A hinged lid protects the display, keys and height dial of a robotic mower from rain, lets the owner read the display while shut, and must survive being dropped closed; 20,000 are needed a year. In mm from the nose, the centre line and the lawn, it turns on a 4 mm cross pin at (167, 235), outside a hinge block with friction washers that ends at ±16.4, and opens at least 70 degrees; it covers a console about 150 wide that ends at 560 and has a dial rising to 267 at (384, 0); along the sides it lies inside the console's raised rim, which is 142 wide inside at most. A stop button of 45 x 84, centred at (287, 0), stands through it to 284 and sinks by 6, and two 6 x 3 magnets in the console, flush at (438, ±58, 257), are there to hold it shut. Rain that comes in round the button wets a rain sensor's cup at (257, 0) and drains from the console's floor.

Reading through the lid and surviving a slam both point to polycarbonate, smoked but still clear enough to see through. It is one moulding with a 3 mm wall and a crown of 450 mm radius across it, which stiffens it and sheds water.

The tail runs on to 589 mm, well past the end of the console, so fingers can get under it without a handle. The front carries two lugs, 3.4 mm thick, just outside the friction washers. Their 4.2 mm pin holes are drilled in a jig, which saves the mould two slides.

The button's opening is 51 x 88 mm, for 2 to 3 mm of clearance round the button. A dish about it keeps the pressed button's top about 4 mm above the lid right beside it. The rain it catches falls through the gap round the button, ahead of dial, keys and display, into the sensor's cup and onto the console's floor. Two posts reach down to the console's magnets and hold matching ones, glued into 6.15 mm seats. The rim leans by about 4 degrees, so that the mould's halves shut on each other without scraping.

The part in CadQuery (millimetres):

```python
"""Lid."""

import math
import cadquery as cq

STOP_X = 287
LID_X = 167
LID_Z = 235
WALL = 3
SHUT_OFF = 3.5  # degrees; the lid's edge leans by this and a little more, as the steel of its mould does below it
LID = [
    [(153, 0, 240), (158, 0, 246)], [(154, 16, 240), (159, 14, 246)], [(157, 29, 240), (162, 26, 246)], [(162, 38, 241), (166, 34, 247)],
    [(176, 43, 246), (178, 39, 251)], [(232, 60, 267), (233, 56, 272)], [(284, 67, 273), (284, 63, 278)], [(350, 70, 275), (350, 66, 280)],
    [(430, 70, 275), (430, 65, 281)], [(500, 65, 272), (500, 53, 281)], [(548, 60, 266), (548, 44, 277)], [(570, 58, 262), (568, 42, 273)],
    [(586, 47, 261), (581, 37, 270)], [(588, 22, 261), (583, 17, 271)], [(589, 0, 261), (584, 0, 271)],
]
CROWN_R = 450


def flip(p):
    return cq.Vector(p.x, -p.y, p.z)


def heading(line, i):
    """The way a half outline runs at its point i."""
    before, after = line[i - 1] if i else flip(line[1]), line[i + 1] if i + 1 < len(line) else flip(line[-2])
    return ((line[i] - before).normalized() + (after - line[i]).normalized()).normalized()


def crease(rows, k):
    return [cq.Vector(*row[k]) for row in rows]


def inward(line, by, rise=0.0, z=None):
    """A half outline moved in by so much, and up by rise or to the level z."""
    flat = [cq.Vector(p.x, p.y, 0) for p in line]
    return [flat[i] + heading(flat, i).cross(cq.Vector(0, 0, 1)) * by + cq.Vector(0, 0, p.z + rise if z is None else z) for i, p in enumerate(line)]


def flared(line, z, way, by=0.0):
    """A half outline run down to the level z at the shut-off angle, inward (1) or outward (-1), and moved that way by so much more."""
    return [inward(line, way * (by + (p.z - z) * slope(SHUT_OFF)), z=z)[i] for i, p in enumerate(line)]


def spans(line):
    """A smooth closed curve that rounds the corners of a half outline and its mirror image: three poles to each corner."""
    full = [*line, *(flip(p) for p in line[-2:0:-1])]
    return [[(full[i - 1] + p) * 0.5, p, (p + full[(i + 1) % len(full)]) * 0.5] for i, p in enumerate(full)]


def along(poles, t):
    """The point at t on the curve of three poles."""
    a, b, c = poles
    return a * (1 - t) ** 2 + b * (2 * t * (1 - t)) + c * t**2


def arch(side, ridge):
    """The face that arches from a span over its ridge to the span's mirror image."""
    far = [flip(p) for p in side]
    border = cq.Wire.assembleEdges([
        cq.Edge.makeBezier(side),
        cq.Edge.makeBezier([side[2], ridge[2], far[2]]),
        cq.Edge.makeBezier(far[::-1]),
        cq.Edge.makeBezier([far[0], ridge[0], side[0]]),
    ])
    inner = [along([along(poles, u) for poles in (side, ridge, far)], v / 8) for u in (0.25, 0.5, 0.75) for v in range(1, 8)]
    return cq.Face.makeNSidedSurface(border.Edges(), inner)


def crowned(line, crown):
    """The faces that close a crease across the centre line, arched to the radius crown."""
    ring = spans(line)
    ridge = spans([cq.Vector(p.x, 0, p.z + (p.y**2 / crown if 1 < i < len(line) - 2 else 0)) for i, p in enumerate(line)])
    ridge[1][0], ridge[len(line) - 2][2] = (cq.Vector(p.x, 0, p.z) for p in (ring[1][0], ring[len(line) - 2][2]))
    faces = [arch(ring[i], ridge[i]) for i in range(1, len(line) - 1)]
    for span in (ring[0], ring[len(line) - 1]):
        faces.append(cq.Face.makeFromWires(cq.Wire.assembleEdges([cq.Edge.makeBezier(span), cq.Edge.makeLine(span[2], span[0])])))
    return faces


def sculpt(*lines, crown):
    """A solid skinned from crease to crease, with a flat bottom and an arched top."""
    rings = [[cq.Edge.makeBezier(span) for span in spans(line)] for line in lines]
    faces = [cq.Face.makeRuledSurface(a, b) for low, high in zip(rings, rings[1:]) for a, b in zip(low, high)]
    faces.append(cq.Face.makeFromWires(cq.Wire.assembleEdges(rings[0])))
    faces += crowned(lines[-1], crown)
    return cq.Solid.makeSolid(cq.Shell.makeShell(faces))


def slope(degrees):
    return math.tan(math.radians(degrees))


def post(x, y, z0, z1, d, draft=1.0):
    """A round boss or core pin, d across at z1, that widens by its draft towards z0."""
    height = abs(z1 - z0)
    base, way = cq.Vector(x, y, z0), cq.Vector(0, 0, 1 if z1 > z0 else -1)
    if not draft:
        return cq.Solid.makeCylinder(d / 2, height, base, way)
    return cq.Solid.makeCone(d / 2 + height * slope(draft), d / 2, height, base, way)


def rounded(points, radius=0.0):
    """A flat outline through the points (u, v), with round corners; a third number is that corner's own radius."""
    tips, ends, edges = [cq.Vector(p[0], p[1], 0) for p in points], [], []
    for k, p in enumerate(tips):
        a, b = (tips[k - 1] - p).normalized(), (tips[(k + 1) % len(tips)] - p).normalized()
        r, half = points[k][2] if len(points[k]) > 2 else radius, math.acos(max(a.dot(b), -1)) / 2
        ends.append((p + a * (r / math.tan(half)), p + (a + b).normalized() * (r / math.sin(half) - r), p + b * (r / math.tan(half))) if r else (p,))
    for before, arc in zip(ends[-1:] + ends, ends):
        edges += [cq.Edge.makeLine(before[-1], arc[0])] if (before[-1] - arc[0]).Length > 1e-6 else []
        edges += [cq.Edge.makeThreePointArc(*arc)] if len(arc) > 1 else []
    return cq.Wire.assembleEdges(edges)


def oblong(length, width, radius=0.0):
    return rounded([(a * length / 2, b * width / 2) for a, b in ((-1, -1), (1, -1), (1, 1), (-1, 1))], radius)


def pad(x, y, z0, z1, length, width, radius=0.0, draft=1.0):
    """An oblong block or core, length x width at z1, that widens by its draft towards z0."""
    more = abs(z1 - z0) * slope(draft)
    root = oblong(length + 2 * more, width + 2 * more, radius and radius + more).moved(cq.Location((x, y, z0)))
    top = oblong(length, width, radius).moved(cq.Location((x, y, z1)))
    return cq.Solid.makeLoft([root, top], True)


def across(points, y0, y1, radius=0.0):
    """A side outline (x, z), run from y0 to y1."""
    outline = rounded(points, radius).moved(cq.Location((0, y0, 0), (90, 0, 0)))
    return cq.Solid.extrudeLinear(outline, [], cq.Vector(0, y1 - y0, 0))


def pairs(*spots):
    return [(x, s * y, *rest) for x, y, *rest in spots for s in (-1, 1)]


MAGNET_D, MAGNET_H, MAGNET_SEAT = 6, 3, 6.15  # the seat's bore leaves room for glue; each magnet must attract the one in the console below it
STOP = (45, 84)
STOP_R = 12
FLOOR_Z = 257  # of the console
HINGE_Y = 16
PIN_D = 4
CATCHES = pairs((438, 58))  # magnets that hold the lid shut


def hole(x, y, z0, z1, d):
    return post(x, y, z0, z1, d, 0)


def dish(wall=0.0):
    """The hollow in the lid round the stop button."""
    low = oblong(STOP[0] + 10 + wall, STOP[1] + 9 + wall, STOP_R + 4).moved(cq.Location((STOP_X, 0, 274 - wall), (0, -3, 0)))
    high = rounded([(-66, -44), (54, -57), (54, 57), (-66, 44)], 18).moved(cq.Location((STOP_X, 0, 279.5 - wall), (0, -6, 0)))
    return cq.Solid.makeLoft([low, high, high.moved(cq.Location((0, 0, 12)))], True)


def lid_form():
    edge, top = crease(LID, 0), crease(LID, 1)
    outside = sculpt(flared(edge, 220, -1, 0.4), edge, top, crown=CROWN_R).cut(dish())

    hollow = sculpt(flared(edge, 215, -1, 3), inward(edge, -3, -1.5), inward(edge, 2.5, -1.5), inward(top, 1, -WALL), crown=CROWN_R)
    hollow = hollow.cut(dish(WALL))
    lug = [(LID_X - 3, LID_Z - 4.3, 4), (LID_X + 3.2, LID_Z - 4.3, 4), (LID_X + 14, LID_Z + 22), (LID_X - 10.5, LID_Z + 22), (LID_X - 10.5, LID_Z + 5)]
    hollow = hollow.cut(
        *(across(lug, y - 3, y + 3).intersect(pad(LID_X, y, LID_Z + 24, LID_Z - 5, 40, 3.4, draft=0.6)) for y in (-HINGE_Y - 2.1, HINGE_Y + 2.1)),
        *(post(x, y, 290, FLOOR_Z, MAGNET_D + 3.4) for x, y in CATCHES),
    )
    hollow = hollow.fuse(
        pad(STOP_X, 0, 260, 290, STOP[0] + 6, STOP[1] + 4, STOP_R + 2),
        *(hole(x, y, FLOOR_Z - 1, FLOOR_Z + MAGNET_H, MAGNET_SEAT) for x, y in CATCHES),
        *(post(x, y, FLOOR_Z + 1, FLOOR_Z + 20, MAGNET_D - 1.4) for x, y in CATCHES),
    )
    return outside, hollow


outside, hollow = lid_form()
pin = cq.Workplane("XZ", origin=(LID_X, 0, LID_Z)).circle((PIN_D + 0.2) / 2).extrude(HINGE_Y + 4.5, both=True)
lid = cq.Workplane(obj=outside.cut(hollow)).cut(pin, clean=False)

result = lid
```
